The free edge of a lantern door needs an upright that frames the glass, carries the catch and stops the door when it shuts. The door is 40 mm wide and 83 mm high. Take its lower right corner, at the front face, as datum.

The stops are two lugs on the lantern, 3.8 mm behind the front, at 0 to 4.5 mm and 78.5 to 83 mm up. They reach 3 mm in from the edge. Cross rails at top and bottom, 7.5 mm tall, lie 0.5 mm behind the front and end 1.5 mm from the edge. The pane's edge is 1 mm in, and its front is 1 mm back.

Two catch straps, 14 mm tall, are fixed on the front at 21.5 and 58 mm up and reach 7 mm in from the edge. They can pass on a 10 N pull. Leave at least 24 mm of the door's width as clear glass, with an equal frame on the other side. 60,000 a year.

An angle does all three jobs. The front leg is 7.5 mm wide, which takes the 7 mm straps and laps the rails by 6 mm for spot welds. With the same on the far side, 25 mm of glass stays clear.

The second leg turns back 90 degrees to a depth of 3.8 mm. Its edge lands on the two lugs, so the door shuts on steel and not on the glass. It also stands beside the pane with 0.5 mm to spare, hides the pane's edge and stiffens the strip between the rails, where the catch pulls.

The material is 0.5 mm DC01 steel, bent to an inside radius of one thickness. The piece is 83 mm long with square ends and no holes, so a progressive die only has to part and flange it.

The model, in FreeCAD:

```python
"""Latch stile.

Its front face is z = 0; x runs up the door, y to its free edge and z back.
The origin is at mid-height, so the brief's datum corner is at (-41.5, 7.5, 0).
"""

import math

import FreeCAD as App
import Part
from FreeCAD import Vector

T = 0.5  # sheet
BEND_R = 0.5
FOLD = BEND_R + T  # what a square bend adds to a leg
GLASS_T = 2.3
GLASS_SEAT = GLASS_T + 0.5  # room for the glass's scatter of 0.2 and for paint
DOOR_H = 83
FRAME_W = 7.5
DOOR_DEPTH = 2 * T + GLASS_SEAT


def point(y, z):
    return Vector(-DOOR_H / 2, y, z)


def bend_middle(radius):
    d = radius * math.sqrt(0.5)
    return point(FRAME_W - FOLD + d, FOLD - d)


outer_start = point(FRAME_W - FOLD, 0)
outer_end = point(FRAME_W, FOLD)
inner_start = point(FRAME_W - T, FOLD)
inner_end = point(FRAME_W - FOLD, T)

profile = Part.Wire(
    [
        Part.LineSegment(point(0, 0), outer_start).toShape(),
        Part.Arc(outer_start, bend_middle(FOLD), outer_end).toShape(),
        Part.LineSegment(outer_end, point(FRAME_W, DOOR_DEPTH)).toShape(),
        Part.LineSegment(
            point(FRAME_W, DOOR_DEPTH), point(FRAME_W - T, DOOR_DEPTH)
        ).toShape(),
        Part.LineSegment(point(FRAME_W - T, DOOR_DEPTH), inner_start).toShape(),
        Part.Arc(inner_start, bend_middle(BEND_R), inner_end).toShape(),
        Part.LineSegment(inner_end, point(0, T)).toShape(),
        Part.LineSegment(point(0, T), point(0, 0)).toShape(),
    ]
)

result = Part.Face(profile).extrude(Vector(DOOR_H, 0, 0))
Part.show(result)
```
